When a lowered press head lands, its drive nut keeps going down by up to 6 mm relative to the head, and a slotted optical sensor on the head must notice this after 1 mm and keep noticing it; dirt, a dead lamp or a broken lead must also read as "landed". The part rides on the end face of the nut's plate, 10 mm high, which has two M3 threads 10 mm apart in a level line. From midway between them, before landing, the beam crosses 16 mm up and 7.5 mm to the rear; the 5 mm slot runs from 1 to 10 mm to the rear, its middle plane 0.75 mm outside the face, while the head's lower edge is 5 mm up and a fixed column stands 14 mm to the rear. Dry lab, no load, 150 a year.

Since every failure looks dark to the sensor, dark has to mean "landed". The dark part must therefore stand above the beam and sink into it, yet it is carried from below, so the beam looks through a window in the arm.

The window is 5 x 5 mm and reaches from 12 to 17 mm up. Its upper edge is 1 mm above the beam, so a 1 mm drop shuts the light off. The arm goes on to 25 mm; after the full 6 mm its top is still 3 mm above the beam, and the signal cannot come back.

I laser-cut it from 1.5 mm stainless steel 304, which runs in the slot's middle with 1.75 mm on each side. The arm starts 1 mm clear of the slot's floor and ends 1.5 mm before the column. The foot stops 4.5 mm up, 0.5 mm under the head's edge.

The model, in build123d:

```python
"""Contact flag, from midway between its screw holes: x runs up, y to the rear, and z from the outer face toward the nut's plate."""

import math
from build123d import *

FLOAT = 6
FLAG_T = 1.5
FLAG_PITCH = 10
FLAG_REACH, FLAG_WINDOW = 17, 5  # the contact sensor looks through a window, whose upper edge darkens it once the head has landed
CLEARANCE = {3: 3.4, 4: 4.5, 5: 5.5, 6: 6.6}
CUT = Mode.SUBTRACT


def level(z):
    """Sketch plane for (x, y)."""
    return Plane.XY.offset(z)


def outline(points):
    """A face through (u, v) or (u, v, corner radius)."""
    turn = sum(a[0] * b[1] - b[0] * a[1] for a, b in zip(points, [*points[1:], points[0]]))
    face = Face(Wire.make_polygon([p[:2] for p in (points if turn > 0 else points[::-1])]))
    for u, v, r in (p for p in points if len(p) == 3 and p[2]):
        face = face.fillet_2d(r, [face.vertices().sort_by_distance((u, v, 0))[0]])
    return face


def rectangle(u0, u1, v0, v1, r=0):
    return [(u0, v0, r), (u1, v0, r), (u1, v1, r), (u0, v1, r)]


def centred(u, v, w, h, r=0):
    return rectangle(u - w / 2, u + w / 2, v - h / 2, v + h / 2, r)


def slab(plane, points, thickness, mode=Mode.ADD):
    """Extrudes an outline along the plane's normal."""
    return extrude(plane * outline(points), amount=abs(thickness), dir=plane.z_dir * math.copysign(1, thickness), mode=mode)


def bore(plane, points, d, depth, mode=CUT):
    """Round holes (or bosses) from the plane, along its normal."""
    add([Solid.make_cylinder(d / 2, abs(depth), Plane(plane.from_local_coords(p), z_dir=plane.z_dir * math.copysign(1, depth))) for p in points], mode=mode)


FLAG_HOLES = [(0, s * FLAG_PITCH / 2) for s in (-1, 1)]

top = FLAG_REACH + FLOAT + 2  # it keeps the beam dark to the end of the float
with BuildPart() as flag:
    slab(level(0), [(-5, -10, 1), (4.5, -10, 1), (4.5, 2, 1), (top, 2, 1), (top, 12.5, 1), (-5, 12.5, 1)], FLAG_T)
    slab(level(0), centred(FLAG_REACH - FLAG_WINDOW / 2, 7.5, FLAG_WINDOW, FLAG_WINDOW, 0.5), FLAG_T, CUT)
    bore(level(0), FLAG_HOLES, CLEARANCE[3], FLAG_T)

result = flag.part
```
